Inside a loader's arm, one shelf carries the belt drive and the air parts. It must slide at least 4 mm each way along the arm to tension the belt.

Datum: the centreline of the beam's 80 mm wide top, at the middle pair of threads, x along the arm toward the column.

- Beam threads: M5 at x = -93, 0, 93, y = ±20.
- Drive bracket under the shelf at y = 91 to 96, x from -128 to -33. Drive: 3.5 kg, 29 N m twist about y. A tension screw on the beam bears on this bracket and takes the belt's pull, 1150 N.
- On top, M4: ejectors (-94, 50), (-62, 120), (-50, 50), (-18, 120); tank (-101, 195), (-3, 164); regulator (87, 170), (87, 220); earth (100, 135); board cover (42, 29), (42, 161).
- Board, M3: (17, 45), (67, 45), (17, 145), (67, 145).
- Cover walls at x = -121 (only beyond y = 98) and y = 238; inside corner radius 30 mm. Gussets from x = 124.
- 120 a year.

Everything mounts on one level, so a flat laser-cut plate is enough. It is S235, which allows the drive's steel bracket to be welded beneath.

The plate is 230 × 266 × 5 mm. The drive's twist is the main load. It comes in along the 82 mm of bracket under the plate, so take a strip of that width alone. The twist gives it a shear of 29,000·5/(82·5³/3) = 42 MPa. Where the screws hold it flat on the beam it cannot warp, and the twist turns into bending over a length of about 82/4.1 = 20 mm: 36·29,000·20/(82²·5²) = 124 MPa at the strip's edges, against a yield of 235 MPa. The 5 mm also holds M4 and M3 threads, so the air parts and the board need no nuts underneath.

Six slots, 14 × 5.5 mm, let the shelf move 4.5 mm each way under its M5 screws. At the ends of that movement it is still 1.5 mm from the front wall and 4.5 mm from the gussets.

The corners have a 16 mm radius. A square one would touch the cover's rounded inside corner; this one clears it by about 1 mm with the shelf fully forward.

The model, in build123d:

```python
"""Root shelf. The brief's datum is at x = -422, y = 30 here; z = 0 is the underside, on the beam."""

from build123d import *

CLEAR = {3: 3.4, 4: 4.5, 5: 5.5, 6: 6.6, 8: 9, 10: 11, 12: 13.5, 20: 22}
ARM_Y = 30
THIN_PLATE = 5
SHELF_X0, SHELF_X1, SHELF_Y0, SHELF_Y1 = -537, -307, -8, 258
SHELF_SCREWS = [(x, ARM_Y + y) for x in (-515, -422, -329) for y in (-20, 20)]
EJECTORS, TANK_AT, REGULATOR_AT = [(-500, 115), (-456, 115)], (-455, 225), (-335, 225)
EJECTOR_HOLES, TANK_HOLES, REGULATOR_HOLES = [(-16, -35), (16, 35)], [(-68, 0), (30, -31)], [(0, -25), (0, 25)]
ARM_EARTH_AT = (-322, 165)
BOARD_HOLES = [(x, y) for x in (-50, 50) for y in (-25, 25)]
ARM_BOARD_AT = (-380, 125)
BOX_HOLES = [(-66, 0), (66, 0)]
SUB = Mode.SUBTRACT


def about(centres, pattern):
    return [(a + x, b + y) for a, b in centres for x, y in pattern]


def prism(sketch, z0, z1, plane=Plane.XY, mode=Mode.ADD):
    """Extrudes a sketch between two heights over a plane."""
    return extrude(plane.offset(z0) * sketch, amount=z1 - z0, dir=plane.z_dir, mode=mode)


def circles(d, points=((0, 0),)):
    with BuildSketch(mode=Mode.PRIVATE) as s:
        with Locations(*points):
            Circle(d / 2)
    return s.sketch


def outline(*corners):
    """A polygon; a third number rounds that corner."""
    turn = sum(a[0] * b[1] - a[1] * b[0] for a, b in zip(corners, corners[1:] + corners[:1]))
    with BuildSketch(mode=Mode.PRIVATE) as s:
        Polygon(*[c[:2] for c in corners[::1 if turn > 0 else -1]], align=None)
        for x, y, r in (c for c in corners if len(c) > 2 and c[2]):
            fillet(s.vertices().sort_by_distance((x, y, 0))[0], r)
    return s.sketch


def rect(x0, x1, y0, y1, r=0):
    return outline((x0, y0, r), (x1, y0, r), (x1, y1, r), (x0, y1, r))


def slots(length, width, points, angle=0):
    with BuildSketch(mode=Mode.PRIVATE) as s:
        with Locations(*points):
            SlotOverall(length, width, rotation=angle)
    return s.sketch


def holes(d, z0, z1, points=((0, 0),), plane=Plane.XY):
    prism(circles(d, points), z0, z1, plane, SUB)


with BuildPart() as p:  # the tension screw pushes it along its slots
    prism(rect(SHELF_X0, SHELF_X1, SHELF_Y0, SHELF_Y1, 16), 0, THIN_PLATE)
    prism(slots(14, CLEAR[5], SHELF_SCREWS), 0, THIN_PLATE, mode=SUB)
    holes(4, 0, THIN_PLATE, about(EJECTORS, EJECTOR_HOLES) + about([TANK_AT], TANK_HOLES) + about([REGULATOR_AT], REGULATOR_HOLES) + [ARM_EARTH_AT])
    holes(4, 0, THIN_PLATE, about([ARM_BOARD_AT], [(y, x) for x, y in BOX_HOLES]))
    holes(3, 0, THIN_PLATE, about([ARM_BOARD_AT], [(y, x) for x, y in BOARD_HOLES]))

result = p.part
```
